A load-carrying leg frame has one crossmember behind the wearer's waist. Datum: its front face, midway between the hip pins; x sideways, z up.

1. Hip pins: 25 mm, fore and aft, at x = ±175. Each runs in two bushes, 28 mm outside and 15 mm long, pressed in from faces 32 mm apart.
2. Each leg's 8 mm stop pin, 45 mm outboard of the hip pin, enters 6.5 mm from the front. Travel: 15° in, 25° out.
3. Buffer brackets bolt to end faces at x = ±241 with two M6 each, at z = 79 and 97, 8 mm behind the front. They pull outward with 2.1 kN per step, 3.2 kN at the stop, along a line 25 mm ahead of the front.
4. Upright 25.4 mm tubes at x = ±165 share 25 kg, hung 426 mm ahead of their axes.
5. Rear load: 25 kg, four M8 on a 100 mm square, its centre 100 mm behind the back face.
6. Front sensor: four M5 on a 38 mm circle.
7. M10 lifting eyes at x = ±225.
8. A box begins at z = 146.
9. One a year; keep it light.

Both legs, both tubes and the rear load meet in this piece, so I make it one plate, milled from 32 mm 7075-T6. A single part pays for no pattern, and a bolted frame would add joints in the load path.

The back is pocketed 28 mm deep, which leaves a 4 mm web at the front. The sensor's screws pass through that web, and the stop slots are cut in it. Bosses stay standing for the four M8 threads, and each hip bore keeps a 6 mm wall, tied to the rim by 4 mm ribs.

At each end a horn rises to z = 132, below the box. It takes the tube in a socket 56 mm deep, because each tube brings 123 N × 0.426 m = 52 Nm. Two cross bolts hold the tube, and a window beside the socket gives access to their nuts. The horn's outer post carries the bracket's threads in its end face and the lifting eye on top.

The part in CadQuery (millimetres):

```python
"""Pelvis."""

import math
import cadquery as cq

X, Y, Z = cq.Vector(1, 0, 0), cq.Vector(0, 1, 0), cq.Vector(0, 0, 1)  # to the wearer's left, backward, up
SPREAD_RANGE = (-15, 25)
LEAD = 0.5  # lead-in chamfers
PITCH = {3: 0.5, 4: 0.7, 5: 0.8, 6: 1, 8: 1.25, 10: 1.5, 12: 1.5, 16: 1.5, 20: 1.5}
CLEARANCE = {3: 3.4, 4: 4.5, 5: 5.5, 6: 6.6, 8: 9}
STOP_PIN = 8
SLOT_PLAY = 0.3  # each side of a stop pin
SENSOR_CIRCLE = 38
HIP_BUSH = 28
SPREAD_X, SPREAD_HUB, SPREAD_STOP_X = 175, 132, 45
BUFFER_Z = 88
BRACKET_THREAD = 13
BRACKET_SPOTS = [(8, BUFFER_Z + z) for z in (9, -9)]  # from the pelvis's front
PELVIS_THICK, PELVIS_TOP, HORN_TOP, HORN_X = 32, 62, 132, 147
HORN_WINDOW_X, HORN_WINDOW_Z = (182, 216), (68, 126)
PAYLOAD_SQUARE = 100
EYE_X = 225
BOOM_X = 165
BOOM = 25.4
BOOM_FOOT, BOOM_BOLTS = 76, (14, 32)  # across the socket, where bending doesn't stress the tube


def circle(diameter, count, start=0):
    return [(diameter / 2 * math.cos(a), diameter / 2 * math.sin(a)) for a in (math.radians(start + 360 * k / count) for k in range(count))]


def on_x(x, spots):
    return [(x, y, z) for y, z in spots]


def on_y(y, spots):
    return [(x, y, z) for x, z in spots]


def rectangle(size, centre=(0, 0)):
    return [(centre[0] + sx * size[0] / 2, centre[1] + sy * size[1] / 2) for sx in (1, -1) for sy in (1, -1)]


def across_y(y, x=0):
    """A workplane at y, with x and z as its axes; its normal is -y."""
    return cq.Workplane("XZ", origin=(x, y, 0))


def sink(body, spots, out, wall):
    """Cuts a round hole at each spot; wall lists (diameter, depth) from the mouth down to the axis."""
    profile = [(0, 0)] + [(d / 2, -z) for d, z in wall]
    cutter = cq.Workplane("XZ").polyline(profile).close().revolve(360, (0, 0, 0), (0, 1, 0)).val()
    for spot in spots:
        body = body.cut(cq.Workplane(obj=cutter.moved(cq.Plane(spot, normal=out).location)))
    return body


def bored(body, spots, out, d, depth):
    """A bore with a lead-in chamfer."""
    return sink(body, spots, out, [(d + 2 * LEAD, 0), (d, LEAD), (d, depth), (0, depth)])


def drilled(body, spots, out, d, depth):
    return sink(body, spots, out, [(d, 0), (d, depth), (0, depth)])


def tapped(body, spots, out, m, depth):
    """A blind thread, with its tap drill two pitches deeper."""
    core = round(m - PITCH[m], 1)
    bottom = depth + 2 * PITCH[m]
    point = bottom + core / 2 * math.tan(math.radians(20))  # as a 140 degree drill leaves it
    return sink(body, spots, out, [(m, 0), (m, depth), (core, depth), (core, bottom), (0, point)])


def stop_slot(way, radius, pin, first, last, depth):
    """The slot in which a pin on that radius travels from one angle to the other."""
    slack = math.degrees(SLOT_PLAY / radius)
    first, last = first + slack, last - slack
    inner, outer = radius - pin / 2 - SLOT_PLAY, radius + pin / 2 + SLOT_PLAY

    def at(r, angle):
        return (way * r * math.cos(math.radians(angle)), r * math.sin(math.radians(angle)))

    middle = (first + last) / 2
    return (
        across_y(0, way * SPREAD_X)
        .moveTo(*at(outer, first))
        .threePointArc(at(outer, middle), at(outer, last))
        .tangentArcPoint(at(inner, last), relative=False)
        .threePointArc(at(inner, middle), at(inner, first))
        .tangentArcPoint(at(outer, first), relative=False)
        .close()
        .extrude(-depth)
    )


PELVIS_WEB = 4

end, low = SPREAD_X + SPREAD_HUB / 2, -SPREAD_HUB / 2
edge = [(end, low), (end, HORN_TOP), (HORN_X, HORN_TOP), (HORN_X, PELVIS_TOP)]
payload = rectangle((PAYLOAD_SQUARE, PAYLOAD_SQUARE))
(near, far), (sill, head) = HORN_WINDOW_X, HORN_WINDOW_Z
pocket = PELVIS_THICK - PELVIS_WEB

pelvis = (
    across_y(PELVIS_THICK)
    .polyline(edge + [(-x, z) for x, z in edge[::-1]])
    .close()
    .extrude(PELVIS_THICK)
)
pelvis = pelvis.edges("|Y").edges("<Z").fillet(SPREAD_HUB / 2)
pelvis = pelvis.edges("|Y").filter(lambda e: 1 < e.Center().z < HORN_TOP - 1).fillet(20)

# pockets in the back, round the payload's bosses
hubs = across_y(PELVIS_THICK).pushPoints([(SPREAD_X, 0), (-SPREAD_X, 0)]).circle(SPREAD_HUB / 2).extrude(pocket)
bosses = (
    across_y(PELVIS_THICK)
    .pushPoints([(x, 1.4 * z) for x, z in payload])
    .slot2D(0.4 * PAYLOAD_SQUARE + 20, 20, 90)
    .extrude(pocket)
)
middle = (
    across_y(PELVIS_THICK)
    .moveTo(0, (PELVIS_TOP + low) / 2)
    .rect(2 * SPREAD_X, PELVIS_TOP - low - 10)
    .extrude(pocket)
    .cut(hubs)
    .cut(bosses)
    .edges("|Y")
    .filter(lambda e: e.Center().z > PELVIS_TOP - 6 or e.Center().z < low + 6)
    .fillet(5)
)
pelvis = pelvis.cut(middle)

for way in (1, -1):
    window = (
        across_y(PELVIS_THICK)
        .moveTo(way * (near + far) / 2, (sill + head) / 2)
        .rect(far - near, head - sill)
        .extrude(PELVIS_THICK)
        .edges("|Y")
        .fillet(10)
    )
    pelvis = pelvis.cut(window)

    # pockets between the hub's ribs
    sectors = across_y(PELVIS_THICK, way * SPREAD_X).circle(SPREAD_HUB / 2 - 4).circle(20).extrude(pocket)
    for angle in (45, 135):
        rib = (
            across_y(PELVIS_THICK, way * SPREAD_X)
            .transformed(rotate=(0, 0, angle))
            .rect(SPREAD_HUB, 4)
            .extrude(pocket)
        )
        sectors = sectors.cut(rib)
    sectors = sectors.edges("|Y").filter(lambda e: abs(e.Center().z) > 1).fillet(7)
    pelvis = pelvis.cut(sectors)

    # and one under the eye
    under_eye = (
        across_y(PELVIS_THICK)
        .moveTo(way * (far + end) / 2, 76)
        .rect(end - far - 8, 56)
        .extrude(PELVIS_THICK - 14)
        .edges("|Y")
        .fillet(7)
    )
    pelvis = pelvis.cut(under_eye)

    pelvis = pelvis.cut(stop_slot(way, SPREAD_STOP_X, STOP_PIN, *SPREAD_RANGE, PELVIS_WEB))
    for y, out in ((0, Y * -1), (PELVIS_THICK, Y)):
        pelvis = bored(pelvis, [(way * SPREAD_X, y, 0)], out, HIP_BUSH, PELVIS_THICK / 2)
    pelvis = bored(pelvis, [(way * BOOM_X, PELVIS_THICK / 2, HORN_TOP)], Z, BOOM + 0.1, HORN_TOP - BOOM_FOOT)
    bolts = [(way * HORN_X, PELVIS_THICK / 2, BOOM_FOOT + z) for z in BOOM_BOLTS]
    pelvis = drilled(pelvis, bolts, X * -way, CLEARANCE[6], near - HORN_X)
    pelvis = tapped(pelvis, on_x(way * end, BRACKET_SPOTS), X * way, 6, BRACKET_THREAD)
    pelvis = tapped(pelvis, [(way * EYE_X, PELVIS_THICK / 2, HORN_TOP)], Z, 10, 20)

pelvis = tapped(pelvis, on_y(PELVIS_THICK, payload), Y, 8, 18)
pelvis = drilled(pelvis, on_y(0, circle(SENSOR_CIRCLE, 4, 45)), Y * -1, CLEARANCE[5], PELVIS_WEB)

result = pelvis
```
